- Keeps splashes out where a motor's power lead enters, under a plastic cap on a flat housing face.
- Datum: midway between the cap's screws on that face; X to the rear, Z up.
- Inside its rim the cap leaves X -10.8 to 9.7, Y ±11.4, and stands 0.8 above the face there. Its screw feet are 4.5 across at Y ±8.3.
- Lead 6.5 across, axis at Z 5.3, leaving toward -X through an arch 8 wide with a round top. The arch runs from X -11.7 to -9.6.
- Behind it stands the lead's clamp, 10.4 square, from X -9.4.
- Three 1.4 mm wires drop through an opening 14 x 3.4 at X 7.3, in a wall with sharp edges, 3 mm thick at the middle of the opening and 3.9 at its ends.
- Earth lug 6 across at (-6.2, 7.1), metal to metal on the face. Its tongue, 2.4 wide, points 38° from +X toward -Y.
- 100,000 a year.

Three jobs meet under one cap: sealing its rim, sealing the lead, and guarding the wires at the opening. One piece of NBR does them, so nothing can be left out. It is compression moulded, with a side pin for the lead's bore.

The gasket is 1.0 mm thick and the cap leaves 0.8, a squeeze of a fifth. Holes let the cap's feet through, so the screws clamp on plastic and not on rubber. Further cut-outs clear the lead's clamp and the earth lug, which must touch metal.

The grommet is 2 mm long and 8.3 wide for the 8 mm arch, with a 6.2 bore on the 6.5 lead, so it is squeezed inside and out.

A bush with 0.8 walls hangs 2.9 mm into the opening and covers its upper edge. It ends 0.1 short of the lower edge at the middle and 1.0 short at the ends, so that edge stays bare; the wires drop straight through, and the bush's wall holds them 0.8 off the metal. It leaves 12.4 x 1.8, enough for three 1.4 mm wires side by side.

The model, in OpenSCAD:

```openscad
// Power seal. A gasket under the cap's rim, a grommet round the lead and a bush for the phase wires, drawn free; the cap squeezes it.

$fn = 96;
eps = 0.01;

SHEET = 0.35;
SHEETS = 158;
STACK_FRONT = 23.4;
STACK = SHEET * SHEETS;  // every stack is pressed, gauged and made up to this height within half a sheet
STACK_REAR = STACK_FRONT + STACK;
BOBBIN_END = 4.4;
POST_H = 1.4;
BOARD_T = 1.6;
RING_AT = STACK_REAR + BOBBIN_END + POST_H;
TERMINAL_H = 1.9;
WIRE_AT = RING_AT + BOARD_T + TERMINAL_H;
WINDOW_W = 14;  // way of the phase wires
WINDOW_L = 3.4;
EARTH_AT = 74.5;  // in a front corner of the power cap, with no core above the screw
EARTH_Y = 7.1;
EARTH_TURN = 142;
CAP_AT = 80.7;
CAP_EDGE = 0.6;
CAP_FOOT = [-11.7, 10.6, 12.3];  // front, rear, half width
CAP_SCREW_Y = 8.3;
POWER_D = 6.5;
POWER_H = 5.3;
CAP_SLOT_W = 8;
CAP_STUD = 4.5;
SKIRT = 0.8;
BUSH_WALL = 0.8;  // lines the wire window
BUSH_L = 2.9;
POWER_RIM = 10.4;
RIM_PLAY = 0.1;
LUG_D = 6;
LUG_W = 2.4;
SEAL_T = 1;  // a seal's free thickness
GROMMET_L = 2;
GRIP = 0.3;
GROMMET_AT = CAP_FOOT[0] + 0.3;
RELIEF_AT = GROMMET_AT + GROMMET_L;

CAP_SCREWS = [[0, CAP_SCREW_Y], [0, -CAP_SCREW_Y]];
window = WIRE_AT - CAP_AT;

// How far a drafted wall moves over its height.
function lean(height, degrees) = height * tan(degrees);

module cap_foot(inset) {
    front = CAP_FOOT[0] + inset;
    rear = CAP_FOOT[1] - inset;
    half = CAP_FOOT[2] - inset;
    offset(r = CAP_EDGE) offset(delta = -CAP_EDGE)
        translate([front, -half])
            square([rear - front, 2 * half]);
}

// The arch in which the power lead's grommet stands; its flanks open downward.
module lead_slot(width, start, length) {
    flare = lean(POWER_H, 3);
    translate([start, 0, 0])
        rotate([90, 0, 90])
            linear_extrude(length) {
                polygon([
                    [width / 2, POWER_H],
                    [-width / 2, POWER_H],
                    [-width / 2 - flare, 0],
                    [width / 2 + flare, 0]
                ]);
                translate([0, POWER_H]) circle(d = width);
            }
}

module power_seal_bore(reach = 1) {
    translate([CAP_FOOT[0] - reach, 0, POWER_H])
        rotate([0, 90, 0])
            cylinder(d = POWER_D - GRIP, h = reach + RELIEF_AT - CAP_FOOT[0] + eps);
}

module window_outline(inset) {
    y = (WINDOW_W - WINDOW_L) / 2;
    hull()
        for (side = [-1, 1])
            translate([window, side * y])
                circle(d = WINDOW_L - 2 * inset);
}

module gasket() {
    difference() {
        cap_foot(SKIRT + 0.2);
        translate([RELIEF_AT, -POWER_RIM / 2 - RIM_PLAY])
            square([window - WINDOW_L / 2 - 0.2 - RELIEF_AT, POWER_RIM + 2 * RIM_PLAY]);
        // room for the earth lug
        translate([EARTH_AT - CAP_AT, EARTH_Y]) rotate(EARTH_TURN) {
            circle(d = LUG_D + 0.2);
            translate([-LUG_D, -(LUG_W + 0.4) / 2])
                square([LUG_D, LUG_W + 0.4]);
        }
        for (p = CAP_SCREWS)
            translate(p) circle(d = CAP_STUD + 0.1);
    }
}

difference() {
    union() {
        linear_extrude(SEAL_T) gasket();
        lead_slot(CAP_SLOT_W + GRIP, GROMMET_AT, GROMMET_L);
        translate([0, 0, -BUSH_L])
            linear_extrude(BUSH_L + SEAL_T / 2) window_outline(0);
    }
    power_seal_bore();
    translate([0, 0, -BUSH_L - eps])
        linear_extrude(BUSH_L + SEAL_T + 2 * eps) window_outline(BUSH_WALL);
}
```
